We need 160,000 of these a year. Eight hold the two end caps on an air cylinder, and each must also serve as a mounting point for the customer.

Measured from the underside of the head: the cap's ledge is 5.1 mm thick, with an 8.5 mm hole chamfered to 9.1 mm. Beyond it the barrel is threaded M8 x 1, 12 mm deep. The head sits in a pocket 12.9 mm across and 7.4 mm deep, and may not stand out of it.

The customer either screws an M5 into the fitted screw from outside, or passes an M4 socket-head screw (head 7 x 4 mm) right through, with its head sunk as well.

At proof pressure each screw carries 184 N. A blow at the piston's end stop, estimated at 1.9 kN over four screws, puts 475 N on each, and mounting can add as much again. The cylinder runs from -20 to +80 °C.

A hollow screw meets both uses: M8 x 1 outside, M5 inside, with a 4.2 mm core that an M4 passes. The fine outer thread matters, as 16.4 mm² is left between its 6.77 mm root and the M5 thread. The full 950 N gives 58 MPa there, before tightening.

Cold heading suits this number, and forms head and socket without cutting. The 23MnB4 steel is then pierced, thread rolled, tapped, tempered to class 8.8 and zinc plated.

The 15 mm shank puts 9.9 mm into the barrel. The head, 12.4 x 7.2 mm, stays 0.2 mm below the pocket's rim. Its socket must let the 7 mm M4 head through, so it takes an 8 mm twelve-point key. Beneath it a 7.4 mm seat lies 4 mm below the top, which brings the M4 head flush.

CAD program (FreeCAD, mm):

```python
"""Collar screw."""

import math

import FreeCAD as App
import Part
from FreeCAD import Vector

M5 = 5
M8 = 8
HEAD_D, HEAD_H, HEAD_R = 12.4, 7.2, 0.5
NECK_R = 0.3
SHANK_L = 15
SHANK_POINT = 0.6
SOCKET_AF, SOCKET_DEPTH = 8.2, 3.4  # for an 8 mm twelve-point key
SOCKET_MOUTH, SOCKET_LEAD = 10.2, 0.5
SEAT_D, SEAT_STEP = 7.4, 0.3  # takes the head of an M4 through screw
SEAT_Z = HEAD_H - SOCKET_DEPTH - 2 * SEAT_STEP
SEAT_SINK = 5.8


def half_section(*points):
    """A face of (radius, height) points, to revolve about Z."""
    corners = [Vector(r, 0, z) for r, z in points]
    return Part.Face(Part.makePolygon(corners + corners[:1]))


def socket_star():
    """Twelve points: two hexagons, 30 degrees apart."""
    corners = []
    for i in range(24):
        # points at every 30 degrees, with the hexagons' crossings halfway between
        radius = SOCKET_AF / 2 / math.cos(math.radians(15 if i % 2 else 30))
        angle = math.radians(15 * i)
        corners.append(Vector(radius * math.cos(angle), radius * math.sin(angle), 0))
    return Part.Face(Part.makePolygon(corners + corners[:1]))


def socket_floor():
    """(radius, height) from the socket's mouth down to the countersink of the M5 thread."""
    floor = HEAD_H - SOCKET_DEPTH
    return [(SOCKET_MOUTH / 2, HEAD_H), (SOCKET_AF / 2, HEAD_H - SOCKET_LEAD), (SOCKET_AF / 2, floor),
            (SEAT_D / 2, floor - SEAT_STEP), (SEAT_D / 2, SEAT_Z), (SEAT_SINK / 2, SEAT_Z)]


screw = Part.makeCylinder(HEAD_D / 2, HEAD_H)
screw = screw.makeFillet(HEAD_R, [e for e in screw.Edges if isinstance(e.Curve, Part.Circle)])

shank = Part.makeCylinder(M8 / 2, SHANK_L, Vector(0, 0, -SHANK_L))
screw = screw.fuse(shank).removeSplitter()
screw = screw.makeChamfer(SHANK_POINT, [min(screw.Edges, key=lambda e: e.CenterOfMass.z)])
neck = [e for e in screw.Edges
        if isinstance(e.Curve, Part.Circle)
        and abs(e.CenterOfMass.z) < 1e-4
        and abs(e.Curve.Radius - M8 / 2) < 1e-4]
screw = screw.makeFillet(NECK_R, neck)

bore = half_section((0, HEAD_H), *socket_floor(), (M5 / 2, SEAT_Z - (SEAT_SINK - M5) / 2),
                    (M5 / 2, -SHANK_L), (0, -SHANK_L))
screw = screw.cut(bore.revolve(Vector(0, 0, 0), Vector(0, 0, 1), 360))

socket = socket_star().extrude(Vector(0, 0, SOCKET_DEPTH))
socket.translate(Vector(0, 0, HEAD_H - SOCKET_DEPTH))
screw = screw.cut(socket)

result = screw.removeSplitter()
Part.show(result)
```
